- Closes the top of a motor stack, brings 5 bar air to a turning pipe and houses a slip ring. 1,200 a year.
- Datum: top face of the sleeve below, on the motor's axis. The sleeve's bore is 53 mm and its outside 59 mm.
- Three M3 threads in the motor housing, on 21.5 mm radius at 30°, 150° and 270°, start 27 mm below the datum. Screws are 50 mm long.
- Slip ring: 25 mm across, from 24 to 50 mm above the datum. An M2 screw tip must enter its slot at 37 mm, on the 90° side.
- Air pipe: 5 mm, turning, ends at 57 mm. Its lip seal is 5 × 11 × 3.5 mm.
- Air inlet: G1/4 fitting on the axis, with a 6 mm stub.
- Air that passes the seal must not build up round the slip ring.

All the fits lie on one axis, so the cover is turned from 6061 and anodised. A 52.92 mm spigot centres it in the sleeve.

The body is 55 mm across up to 23 mm, where it steps down to a 33 mm cap. The step leaves room for three counterbores. Their seats at 18 mm give a 45 mm grip, so 5 mm of each screw enters its thread.

A 26 mm bore clears the slip ring by 0.5 mm all round and leaves a 3.5 mm wall for the M2 locking thread. Above it, a 1.5 mm floor carries the seal in an 11 mm bore. The seal goes in through the G1/4 inlet, and pressure holds it down. A 2.5 mm vent just under the floor lets leakage out.

Pressure on the seal and its floor balances most of the lift at the inlet. What remains is 5 bar on the 5 mm pipe's section: 10 N, about 3 N a screw.

The part in OpenSCAD (millimetres):

```openscad
// Coupler cover, with z along the motor's axis; the datum, the top face of the sleeve below, is at z = 190 (ENCODER_COVER_TOP).

$fn = 96;
eps = 0.01;

PIPE_D = 5;
COLLECTOR_R = 12.5;
COLLECTOR_TOP = 240;
ENCODER_COVER_TOP = 190;
COVER_BORE_R = 26.5;
COUPLER_R = 27.5;
COUPLER_STEP = 213;
COUPLER_ROUND = 1;
CAP_R = 16.5;
CAP_TOP = 257;
COVER_SCREW_R = 21.5;
COVER_SCREW_SEAT = 208;
COVER_SCREW_SEAT_D = 6;
COVER_SCREW_CLEAR = 3.4;
COVER_FLOOR = 205;

// the seal goes in through the inlet, and the pressure holds it on its floor
SEAL_R = 5.5;
SEAL_FLOOR = COLLECTOR_TOP + 2;
PIPE_ROOM_R = PIPE_D / 2 + 0.25;

// the slip ring rides on the pipe, and only a screw's tip in its slot keeps it from turning
COLLECTOR_ROOM_R = COLLECTOR_R + 0.5;
COLLECTOR_ROOM_TOP = COLLECTOR_TOP + 0.5;
COLLECTOR_LOCK_H = 227;
COLLECTOR_LOCK_D = 2;
LEAK_VENT_D = 2.5;

// G1/4
INLET_THREAD_D = 13.157;
INLET_THREAD_PITCH = 1.337;
INLET_THREAD_DEPTH = 8;
INLET_DRILL_D = 11.8;

module coupler_cover() {
    rotate_extrude()
        polygon(concat(
            [
                [24.5, ENCODER_COVER_TOP - 1.5],
                [COVER_BORE_R - 0.3, ENCODER_COVER_TOP - 1.5],
                [COVER_BORE_R - 0.04, ENCODER_COVER_TOP - 1.2],
                [COVER_BORE_R - 0.04, ENCODER_COVER_TOP],
                [COUPLER_R, ENCODER_COVER_TOP]
            ],
            [for (a = [0 : 5 : 90])
                [COUPLER_R - COUPLER_ROUND + COUPLER_ROUND * cos(a),
                 COUPLER_STEP - COUPLER_ROUND + COUPLER_ROUND * sin(a)]],
            [
                [CAP_R, COUPLER_STEP],
                [CAP_R, CAP_TOP - 3.5],
                [CAP_R - 3, CAP_TOP],
                [SEAL_R, CAP_TOP],
                [SEAL_R, SEAL_FLOOR],
                [PIPE_ROOM_R, SEAL_FLOOR],
                [PIPE_ROOM_R, COLLECTOR_ROOM_TOP],
                [COLLECTOR_ROOM_R, COLLECTOR_ROOM_TOP],
                [COLLECTOR_ROOM_R, COVER_FLOOR + 0.5],
                [COLLECTOR_ROOM_R + 0.5, COVER_FLOOR],
                [24.5, COVER_FLOOR]
            ]
        ));
}

// The tapped inlet, which ends in the drill's point.
module inlet_thread() {
    drill_depth = INLET_THREAD_DEPTH + 2 * INLET_THREAD_PITCH;
    translate([0, 0, CAP_TOP])
        rotate_extrude()
            polygon([
                [0, eps],
                [INLET_THREAD_D / 2, eps],
                [INLET_THREAD_D / 2, -INLET_THREAD_DEPTH],
                [INLET_DRILL_D / 2, -INLET_THREAD_DEPTH],
                [INLET_DRILL_D / 2, -drill_depth],
                [0, -drill_depth - 0.3 * INLET_DRILL_D]
            ]);
}

// A hole through the cap's wall, on the +y side.
module wall_hole(d, height) {
    translate([0, COLLECTOR_ROOM_R - 0.2, height])
        rotate([-90, 0, 0])
            cylinder(d = d, h = CAP_R - COLLECTOR_ROOM_R + 0.2 + eps);
}

module cover_screw_holes() {
    for (a = [30, 150, 270])
        rotate(a) translate([COVER_SCREW_R, 0, 0]) {
            translate([0, 0, COVER_SCREW_SEAT])
                cylinder(d = COVER_SCREW_SEAT_D, h = COUPLER_STEP - COVER_SCREW_SEAT + eps);
            translate([0, 0, COVER_FLOOR - eps])
                cylinder(d = COVER_SCREW_CLEAR, h = COVER_SCREW_SEAT - COVER_FLOOR + 2 * eps);
        }
}

difference() {
    coupler_cover();
    inlet_thread();
    wall_hole(COLLECTOR_LOCK_D, COLLECTOR_LOCK_H);
    wall_hole(LEAK_VENT_D, COLLECTOR_ROOM_TOP - 1.5);  // lets out what passes the seal
    cover_screw_holes();
}
```
